This piece closes the front of a servo motor's lamination stack and carries the front bearing shield. Datum: shaft axis, and stack face at z = 0; sizes in mm.

- Shield: joint face at z = 22; pilot 57.97 across, 4.5 long, with an O-ring (IP64). Four M4 screws at (31.2, 17), repeated every quarter turn, enter 7.5.
- Four M4 × 75 ties at (31.8, -14.6), likewise repeated, clamp the 52 thick stack and must enter 10 into the casting behind it. Heads 7 across.
- Two 4 mm spring pins at (-17, 31.2) and (16, -31.6) stand 6.5 out of the stack and centre it.
- Winding: 59 across, 8.5 high.
- M6 mounting screws, heads 10 across, pass outside on a 75 circle at 45 degrees.
- Stay within 36 of the axis on the flats.
- Load: 324 N across the shield, 4.5 Nm.
- 20,000 a year.

The ring has to centre the shield on the stack, so stack face, pin holes and pilot bore matter most. It is die-cast in A380 with 0.4 mm of stock, and these three are machined in one set-up.

The ties fix the head seats: 75 - 10 - 52 leaves 13 mm of ring under each head. So the pockets are 9 mm deep. They open through the flats, and at their floors 1.9 mm of wall stays between them and the 58 mm bore, which keeps the screws outside the seal.

The bore is 58 H7 over its last 9 mm. Below it the cast room is 60 mm wide at the stack and clears the winding.

Grooves of 5.6 mm radius let the M6 heads pass and stop 3 mm above the stack. The thick places in the ribs are cored. Torque is no problem: 4.5 Nm on two pins 35.5 mm out is about 63 N each.

The model, in CadQuery:

```python
"""Stator ring."""

from math import cos, radians, sin, tan
import cadquery as cq

SHIELD_L = 19
RING_L = 22
HALF, RIB, HOLLOW_R, RIB_EDGE_R = 36, 21, 11.5, 1.5
GROOVE_R = 5.6  # room for the heads of the M6 mounting screws
RECESS_W = 25
RECESS_UNDER = 0.4
STOCK = 0.4  # on the machined faces of the die castings
DRAFT = 1.5
NECK_DRAFT = 2
PIN_DRAFT = 2.5
FLOOR_R = 0.5
BOLT_CIRCLE = 75
FRONT_SCREW = (31.2, 17)
NOTCH_Z = -6.5
TIE, POCKET_R, POCKET_DEPTH = (31.8, -14.6), 4.1, 9
DOWELS = ((-17, 31.2), (16, -31.6))
DOWEL_D = 4
DOWEL_DEPTH = 7.5
FRONT_SCREW_L = 20
CLEAR = {3: 3.4, 4: 4.5}
PITCH = {3: 0.5, 4: 0.7, 5: 0.8}
DRILL_POINT = 140
FRONT_PILOT_D = 58
LEAD_IN = 0.5
RING_PARTING, RING_GROOVE_END, RING_RECESS_L, RING_BEVEL_L, BEVEL = 2.5, 3, 9.5, 2.2, 0.6
COIL_ROOM_D, RING_BORE_L = 60, 9
EDGE = 0.3


def slope(angle):
    return tan(radians(angle))


def polar(r, angle):
    return r * cos(radians(angle)), r * sin(radians(angle))


def turned(point, angle):
    c, s = polar(1, angle)
    return point[0] * c - point[1] * s, point[0] * s + point[1] * c


def pinwheel(point):
    return [turned(point, 90 * k) for k in range(4)]


def tap_depths(d, grip):
    """Thread and drilled depth for a screw that enters by grip."""
    thread = round(grip + 1.5 * PITCH[d] + 0.05, 1)
    return thread, round(thread + 2 * PITCH[d], 1)


FRONT_GRIP = FRONT_SCREW_L - (SHIELD_L + NOTCH_Z)


def ribbed(z, inset=0.0):
    """The body's section: four flats between hollowed corners."""
    half, rib, centre = HALF - inset, RIB - inset, RIB + HOLLOW_R
    r = RIB_EDGE_R - inset
    bulge = polar(r, 45)[0]
    hollow = centre - polar(HOLLOW_R + inset, 45)[0]
    section = cq.Workplane("XY", origin=(0, 0, z)).moveTo(half, r - rib)
    for angle in range(0, 360, 90):
        section = (
            section.lineTo(*turned((half, rib - r), angle))
            .threePointArc(turned((half - r + bulge, rib - r + bulge), angle), turned((half - r, rib), angle))
            .lineTo(*turned((centre, rib), angle))
            .threePointArc(turned((hollow, hollow), angle), turned((rib, centre), angle))
            .lineTo(*turned((rib, half - r), angle))
            .threePointArc(turned((rib - r + bulge, half - r + bulge), angle), turned((rib - r, half), angle))
        )
    return section.close().val()


def drafted(section, *levels):
    """A solid through section(z, inset) at each level, straight from one to the next."""
    return cq.Workplane(obj=cq.Solid.makeLoft([section(z, inset) for z, inset in levels], True))


def spun(points):
    """A solid of revolution through (r, z)."""
    return cq.Workplane("XZ").polyline(points).close().revolve(360, (0, 0), (0, 1))


def groove(r, z_small, z_large, angle):
    """A round pocket, rounded at z_small and growing by the draft angle toward z_large."""
    grow = (z_large - z_small) * slope(angle)
    return spun([(0, z_small), (r, z_small), (r + grow, z_large), (0, z_large)]).faces("<Z").edges().fillet(FLOOR_R)


def notch(place, r, z_small, z_large, angle, reach=12):
    """A drafted slot with a round end at the place, open toward +x."""
    height = z_large - z_small
    wide = r + height * slope(angle)
    return (
        cq.Workplane("XY", origin=(place[0] + reach / 2, place[1], z_small))
        .slot2D(reach + 2 * r, 2 * r)
        .workplane(offset=height)
        .slot2D(reach + 2 * wide, 2 * wide)
        .loft(ruled=True)
        .faces("<Z").edges().fillet(FLOOR_R)
    )


def blind(d, depth, drill, drilled):
    """A hole down from z = 0 that ends in the drill's point."""
    return spun([
        (0, 0), (d / 2, 0), (d / 2, -depth), (drill / 2, -depth),
        (drill / 2, -drilled), (0, -drilled - drill / 2 / slope(DRILL_POINT / 2)),
    ])


def tapped(d, grip):
    thread, drilled = tap_depths(d, grip)
    return blind(d, thread, d - PITCH[d], drilled)


def core_pin(d, depth):
    """A cored lead down from z = 0, d across at its mouth."""
    pin = spun([(0, 0), (d / 2, 0), (d / 2 - depth * slope(PIN_DRAFT), -depth), (0, -depth)])
    return pin.faces("<Z").edges().fillet(0.6)


def dowel_hole(d=DOWEL_D):
    """Reamed, with a lead-in."""
    lead_in = spun([(0, 0), (d / 2 + EDGE, 0), (0, -d / 2 - EDGE)])
    return blind(d, DOWEL_DEPTH, DOWEL_D - 0.2, DOWEL_DEPTH + 0.7).union(lead_in)


def holes(body, tool, places, z, up=1):
    """Sinks the tool at each place into a face at z that looks up (1) or down (-1)."""
    for x, y in places:
        body = body.cut(tool.val().moved(cq.Location((x, y, z), (0 if up > 0 else 180, 0, 0))))
    return body


def pilot_bore(d, z, depth):
    """The bore for a pilot, down from its mouth at z."""
    return spun([(0, z), (d / 2 + LEAD_IN, z), (d / 2, z - LEAD_IN), (d / 2, z - depth), (0, z - depth)])


def recess(depth, z_floor, z_open, face):
    """The shallow panel in a flat that lies at x = face(z)."""
    wires = []
    for z, grow in ((z_floor, 0), (z_open, abs(z_open - z_floor) * slope(DRAFT))):
        x, w = face(z) - depth, RECESS_W / 2 + grow
        points = [(x, -w, z), (x + 3, -w - 1, z), (x + 3, w + 1, z), (x, w, z)]
        wires.append(cq.Wire.makePolygon([cq.Vector(*p) for p in points], close=True))
    return cq.Workplane(obj=cq.Solid.makeLoft(wires, True))


def cast_stator_ring():
    top, room, bore = RING_L + STOCK, COIL_ROOM_D / 2, FRONT_PILOT_D / 2
    inset = lambda z: (z - RING_PARTING) * slope(DRAFT)
    knee = RING_L - RING_BEVEL_L
    ring = drafted(ribbed, (-STOCK, BEVEL), (RING_PARTING, 0), (knee, inset(knee)), (top, inset(knee) + BEVEL))
    screw_groove = groove(GROOVE_R, RING_GROOVE_END, top + 1, DRAFT).translate((BOLT_CIRCLE / 2, 0, 0))
    tie_pocket = notch(TIE, POCKET_R, RING_L - POCKET_DEPTH, top + 1, NECK_DRAFT)
    for angle in range(0, 360, 90):
        ring = ring.cut(screw_groove.rotate((0, 0, 0), (0, 0, 1), angle + 45))
        ring = ring.cut(tie_pocket.rotate((0, 0, 0), (0, 0, 1), angle))
    panel = recess(RECESS_UNDER, RING_L - RING_RECESS_L, top + 1, lambda z: HALF - inset(z))
    for angle in (90, 270):
        ring = ring.cut(panel.rotate((0, 0, 0), (0, 0, 1), angle))
    # Room for the end turns
    ring = ring.cut(spun([
        (0, -STOCK), (room, -STOCK), (room - 0.4, RING_L - RING_BORE_L - 2),
        (bore - 0.3, RING_L - RING_BORE_L + 1), (bore - 0.7, top), (0, top),
    ]))
    ring = holes(ring, core_pin(CLEAR[4] - 0.4, RING_L - POCKET_DEPTH - 1.5), pinwheel(TIE), -STOCK, -1)
    ring = holes(ring, core_pin(3.2, 8), pinwheel(FRONT_SCREW), top)
    # every rib's thick place is cored
    return holes(ring, core_pin(3.2, 10), [*DOWELS, *pinwheel(FRONT_SCREW)[::2]], -STOCK, -1)


ring = (
    cast_stator_ring()
    .intersect(cq.Workplane("XY").box(3 * HALF, 3 * HALF, RING_L, centered=(True, True, False)))
    .cut(pilot_bore(FRONT_PILOT_D, RING_L, RING_L))
    .cut(cq.Workplane("XY").pushPoints(pinwheel(TIE)).circle(CLEAR[4] / 2).extrude(RING_L))
)
ring = holes(ring, tapped(4, FRONT_GRIP), pinwheel(FRONT_SCREW), RING_L)
ring = holes(ring, dowel_hole(), DOWELS, 0, -1)

result = ring
```
